At the tip of a 20 kg robot, a housing has to join the wrist to the tool's bearing and enclose the last gear stage. Count forwards from the wrist's front face, which has four M4 threads on a 78 mm circle and a 70 mm disc standing 4 mm proud. The gear's fixed ring, 70 mm across and 7.5 mm wide, seats at 15 mm with twelve M3 screws on a 62 mm circle; its 50.4 mm cup runs on to 36.3 mm. A 40 × 65 × 10 mm crossed roller bearing starts at 38.3 mm, and a retainer with eight M3 screws on a 73 mm circle grips its last 2.3 mm. The housing swings between cheeks 92 mm apart, old grease must get out at the side, and every gram counts. Loads reach 82 N m of bending and 56 N m of twist; 300 a year.

All the seats are round and share one axis, so I turn the housing from 6061 bar. It weighs about 0.4 kg; steel would add 0.7 kg at the worst place on the robot.

Outside it is 88 mm, which leaves 2 mm to each cheek. It is 46 mm long, so the retainer meets the bearing's last 2.3 mm. A 70 mm bore slips over the wrist's disc and takes the gear ring, which centres both. A 53 mm bore clears the cup, and 56 mm before the bearing makes a shoulder that touches only the outer ring.

Four long M4 screws run through the wall, heads sunk 8.5 mm. At 4 kN each they hold 4 × 4,000 × 0.15 × 0.039 = 94 N m by friction, against 56 N m.

The grease outlet is an M6 thread 30 mm from the wrist's face, on a flat sunk 4 mm so that its plug passes the cheek. The outside is painted.

The part in CadQuery (millimetres):

```python
"""Wrist nose. z runs forwards along its axis from the wrist's centre: the wrist's front face is at z = 38."""

import math
import cadquery as cq

PITCH = {3: 0.5}  # metric coarse threads
TAP_DRILL = {3: 2.5}
CLEARANCE = {4: 4.5}
DRILL_POINT = 140

SPLINE_D = 70
CUP_LONG = 21.3
TWIST_ROLLER = (40, 65, 10)
WRIST_FRONT = 38
SPLINE_6_X = 53
CUP_6_X = SPLINE_6_X + CUP_LONG
CLAMP_RING_THICK = 2
NOSE_D = 88
NOSE_END = 84
ROLLER_6_X = CUP_6_X + CLAMP_RING_THICK
EDGE = 0.6


def tapped(size, depth):
    """A blind tapped hole down from the origin, with its drill's point."""
    r, drill = size / 2, TAP_DRILL[size] / 2
    deep = depth + 2 * PITCH[size]
    point = drill / math.tan(math.radians(DRILL_POINT / 2))
    return (
        cq.Workplane("XZ")
        .polyline([(0, 0), (r, 0), (r, -depth), (drill, -depth), (drill, -deep), (0, -deep - point)])
        .close()
        .revolve(360, (0, 0, 0), (0, 1, 0))
        .val()
    )


# (radius, z) up the outside, then back down the inside
outside = [
    (NOSE_D / 2 - EDGE, WRIST_FRONT),
    (NOSE_D / 2, WRIST_FRONT + EDGE),
    (NOSE_D / 2, NOSE_END - EDGE),
    (NOSE_D / 2 - EDGE, NOSE_END),
]
inside = [
    (TWIST_ROLLER[1] / 2 + EDGE, NOSE_END),
    (TWIST_ROLLER[1] / 2, NOSE_END - EDGE),
    (TWIST_ROLLER[1] / 2, ROLLER_6_X),
    (56 / 2 + EDGE, ROLLER_6_X),
    (56 / 2, ROLLER_6_X - EDGE),
    (56 / 2, ROLLER_6_X - 2),
    (53 / 2 + EDGE, ROLLER_6_X - 2),
    (53 / 2, ROLLER_6_X - 2 - EDGE),
    (53 / 2, SPLINE_6_X + EDGE),
    (53 / 2 + EDGE, SPLINE_6_X),
    (SPLINE_D / 2, SPLINE_6_X),
    (SPLINE_D / 2, WRIST_FRONT + EDGE),
    (SPLINE_D / 2 + EDGE, WRIST_FRONT),
]
nose = cq.Workplane("XZ").polyline(outside + inside).close().revolve(360, (0, 0, 0), (0, 1, 0))

nose = (
    nose.faces(">Z")
    .workplane(origin=(0, 0, NOSE_END))
    .polarArray(78 / 2, 45, 360, 4)
    .cboreHole(CLEARANCE[4], 7.5, 8.5)
)

spline_thread = tapped(3, 8)
spline_6_holes = (
    cq.Workplane(cq.Plane((0, 0, SPLINE_6_X), (1, 0, 0), (0, 0, -1)))
    .polarArray(62 / 2, 0, 360, 12)
    .eachpoint(lambda loc: spline_thread.moved(loc), True)
)

retainer_thread = tapped(3, 10.5)
retainer_threads = (
    cq.Workplane("XY", origin=(0, 0, NOSE_END))
    .polarArray(73 / 2, 22.5, 360, 8)
    .eachpoint(lambda loc: retainer_thread.moved(loc), True)
)

plug_plane = cq.Workplane("YZ", origin=(NOSE_D / 2 - 4, 0, 68))
nose_plug_face = plug_plane.circle(14 / 2).extrude(5)  # towards one cheek, and ahead of it while the wrist is straight
twist_outlet = cq.Workplane("YZ", origin=(NOSE_D / 2 - 4, 0, 68)).circle(6 / 2).extrude(-14)  # old grease leaves here

result = nose.cut(spline_6_holes).cut(retainer_threads).cut(nose_plug_face).cut(twist_outlet)
```
